A small plastic lever clamps a microplate on its carrier, and it needs a pivot.

Take the lever's underside as z = 0. The lever has a blind hole from below, 2.9 across and 6 deep. Under it lies the carrier's aluminium floor, from z -0.1 to -2.6, with a 4.0 hole on the same axis. The lever must turn freely through 20° in the carrier, once for every plate, and must not lift off. Below the floor there is 2.5 of free height before the deck.

The side load is at most about 5 N, from the lever's spring and the plate together. Reagent and 70% ethanol get at the joint, and nobody will oil it. It is fitted from below, by hand press. Quantity: 1,000 a year.

The pivot must stay fast in plastic, turn in aluminium without oil and not rust. A headed pin of 303 stainless does all three and is turned in one chucking.

The upper 5 mm is 3.0 mm across, against a 2.9 mm hole, and knurled, so it grips the lever and turns with it. Its end is chamfered to start straight, and 1 mm of the hole stays free above it.

The neck is 3.94 mm across and runs in the 4.0 mm hole with 0.06 mm of play. Its shoulder stops against the lever's underside, which sets the depth of the press fit. At 2.6 mm the neck is 0.1 mm longer than the floor is thick, so pressing the pin home can't jam the lever. Pressure on the floor is 5 / (3.94 x 2.5) = 0.5 MPa.

A head 6 mm across and 1 mm thick keeps the lever down and leaves 1.5 mm above the deck.

CAD program (CadQuery, mm):

```python
"""Lever pin."""

import cadquery as cq

CARRIER_T = 6
POCKET = 3.5

neck = CARRIER_T - POCKET + 0.1
result = (
    cq.Workplane("XZ")
    .polyline([(0, -neck - 1), (3, -neck - 1), (3, -neck), (1.97, -neck), (1.97, 0), (1.5, 0), (1.5, 4.7), (1.2, 5), (0, 5)])
    .close()
    .revolve(360, (0, 0), (0, 1))
)
```
